- Left half of the hollow boom that joins a drone's body to its tail.
- Datum: x aft from its front edge, z up from the thrust line, y = 0 at the centre plane, where it meets the right half.
- Outer surface: at x = 0 it reaches 73 mm out, from z = +4 to −139; at x = 286 it reaches 37 mm out, from z = +5 to −66. It is smooth and rounded between.
- The body's shell meets it at x = 0 and the tail cone at x = 286.
- Inside, a joining ring backs its first 28 mm, a spigot its last 30 mm, and 24 mm strips the two centre seams.
- An 18 mm antenna passes out through it at x = 12, y = −54, z = −9, leaning 11° outward.
- The tail pushes up or down with 70 N at x = 504.
- −20 to +50 °C, rain, knocks in grass landings.
- 100 a year.

A long, thin, smoothly curved half shell at 100 a year suits sheet formed over a tool. Polycarbonate takes the knocks of landing on grass.

The wall is 1.5 mm. With both halves bonded, the narrow rear end is the more heavily stressed: 70 N × 218 mm over a section modulus of about 6,100 mm³ gives 2.5 MPa. Strength is no problem.

The joint lies on the centre plane, and the upper and lower surfaces fall away from it by about 3°, so the half draws off its tool. The edges are trimmed to leave 0.15 mm at the centre seam and at the tail cone.

The antenna hole is 19 mm, half a millimetre clear all round, and follows the 11° lean. Only 2.5 mm of shell remains ahead of it, which is acceptable because the joining ring is bonded behind that strip. Paint finishes the outside.

The part in build123d (millimetres):

```python
"""Boom left. Here x runs aft from the drone's nose, so the front edge lies at x = 976; y and z are as in the brief."""

import math
from bisect import bisect
from functools import cache
from itertools import accumulate
from build123d import *

HULL = [  # x, half width, top, bottom, fullness, draft toward the centre seam
    (54, 22, 21, -22, 2.0, 0),
    (60, 41, 32, -38, 2.3, 0),
    (80, 62, 42, -59, 2.6, 0.02),
    (129, 77, 45, -86, 2.8, 0.05),
    (200, 88, 47, -135, 2.8, 0.05),
    (290, 93, 48, -172, 2.8, 0.05),
    (380, 96, 47, -181, 2.8, 0.05),
    (500, 96, 44, -184, 2.8, 0.05),
    (650, 95, 31, -189, 2.8, 0.05),
    (800, 90, 6, -188, 2.8, 0.05),
    (880, 84, 1, -171, 2.8, 0.05),
    (980, 73, 4, -138, 2.7, 0.05),
    (1100, 55, 6, -102, 2.6, 0.05),
    (1250, 38, 5, -68, 2.4, 0.05),
    (1380, 30, 4, -46, 2.4, 0.04),
    (1470, 25, 1, -38, 2.3, 0.02),
    (1495, 20, -4, -33, 2.1, 0),
    (1506, 12, -10, -27, 2.0, 0),
    (1511, 4, -15, -21, 2.0, 0),
]
WAIST = 0.55  # the widest line, as a share of the depth
BOOM_X = 976
CONE_X = 1262  # the tail cone is a piece of its own
SHELL = 1.5
SEAM = 0.15  # between two trimmed edges
AERIAL_AT, AERIAL_LEAN, AERIAL_D, AERIAL_L, AERIAL_SUNK = (988, 54, -9), 11, 18, 92, 13  # the two link antennas


def blend(rows, at):
    """The row at a place between the given ones, on curves that never overshoot them."""
    xs = [r[0] for r in rows]
    k = min(max(bisect(xs, at) - 1, 0), len(xs) - 2)
    h = xs[k + 1] - xs[k]
    t, out = (at - xs[k]) / h, []
    for ys in list(zip(*rows))[1:]:
        before, rate, after = ((ys[i + 1] - ys[i]) / (xs[i + 1] - xs[i]) for i in (max(k - 1, 0), k, min(k + 1, len(xs) - 2)))
        p, q = (2 * a * rate / (a + rate) if a * rate > 0 else 0 for a in (before, after))
        out.append((1 + 2 * t) * (1 - t) ** 2 * ys[k] + t * (1 - t) ** 2 * h * p + t * t * (3 - 2 * t) * ys[k + 1] + t * t * (t - 1) * h * q)
    return out


def stations(rows, start, end, step=18):
    """Places from start to end at even steps along the surface."""
    fine = [start + (end - start) * k / 400 for k in range(401)]
    sizes = [blend(rows, x)[:3] for x in fine]
    run = [0, *accumulate(math.hypot(fine[1] - start, max(abs(v - u) for u, v in zip(a, b))) for a, b in zip(sizes, sizes[1:]))]
    count = max(round(run[-1] / step), 3)
    inner = [(bisect(run, s := run[-1] * k / count) - 1, s) for k in range(1, count)]
    return [start, *(fine[i] + (fine[1] - start) * (s - run[i]) / (run[i + 1] - run[i]) for i, s in inner), end]


def spline(point, start, end, count):
    """A smooth edge through point(t), t from start to end."""
    step, tiny = (end - start) / count, 1e-3
    ways = [(point(start + step * tiny) - point(start)) / tiny, (point(end) - point(end - step * tiny)) / tiny]
    return Edge.make_spline([point(start + step * k) for k in range(count + 1)], ways, parameters=list(range(count + 1)), scale=False)


def closed(a, b=None):
    """One edge closed by a line, or two edges that run the same way by two."""
    return Wire([a, Edge.make_line(a @ 1, a @ 0)] if b is None else [a, Edge.make_line(a @ 1, b @ 1), b, Edge.make_line(b @ 0, a @ 0)])


@cache
def hull_row(x):
    return blend(HULL, x)


def hull_point(x, turn, depth=0.0):
    """On the right side, from the crown (turn 0) to the keel (pi), depth under the outside."""
    def outside(x, turn):
        half, top, bottom, full, draft = hull_row(x)
        waist, s, c = bottom + WAIST * (top - bottom), math.sin(turn), math.cos(turn)
        r = (abs(s) ** full + abs(c) ** full) ** (-1 / full)
        return Vector(x, half * r * s, waist + r * c * ((top - waist if c > 0 else waist - bottom) - draft * half * r * abs(s)))

    p = outside(x, turn)
    if not depth:
        return p
    n = (outside(x + 1, turn) - outside(x - 1, turn)).cross(outside(x, turn + 0.05) - outside(x, turn - 0.05)).normalized()
    return p - Vector(0, n.Y, n.Z) * (depth / (n.Y**2 + n.Z**2))


def hull_side(x, depth):
    return spline(lambda turn: hull_point(x, turn, depth), 0, math.pi, 16)


def hull_half(start, end, outer, inner):
    """The right half of the layer between two depths."""
    return Solid.make_loft([closed(hull_side(x, outer), hull_side(x, inner)) for x in stations(HULL, start, end)])


CUT, KEEP = Mode.SUBTRACT, Mode.INTERSECT
Z = Vector(0, 0, 1)
FAR = 2000
ANY = (-FAR, FAR)


def block(xs, ys, zs, mode=Mode.ADD):
    """A box between two x, two y and two z."""
    add(Solid.make_box(*(max(v) - min(v) for v in (xs, ys, zs)), Plane((min(xs), min(ys), min(zs)))), mode=mode)


def rod(d, start, way, length, mode=Mode.ADD):
    add(Solid.make_cylinder(d / 2, length, Plane(start, z_dir=way)), mode=mode)


def bore(d, start, way, length, lead=0.0):
    """A flat-bottomed hole, with a lead-in at its mouth."""
    rod(d, start, way, length, CUT)
    if lead:
        add(Solid.make_cone(d / 2 + lead, d / 2 - lead, 2 * lead, Plane(start, z_dir=way)), mode=CUT)


def aerial_place(side=1):
    """Where a link antenna's hole begins, inside the shell; z points out along the antenna."""
    x, y, z = AERIAL_AT
    return Pos(x, side * y, z) * Rot(-side * AERIAL_LEAN, 0, 0) * Pos(0, 0, -AERIAL_SUNK)


@cache
def make_boom_right():
    with BuildPart() as boom:
        add(hull_half(BOOM_X, CONE_X - SEAM, 0, SHELL))
        block(ANY, (SEAM / 2, FAR), ANY, KEEP)
        with Locations(aerial_place()):
            bore(AERIAL_D + 1, (0, 0, 0), Z, AERIAL_L)
    return boom.part


result = mirror(make_boom_right(), Plane.XZ)
```
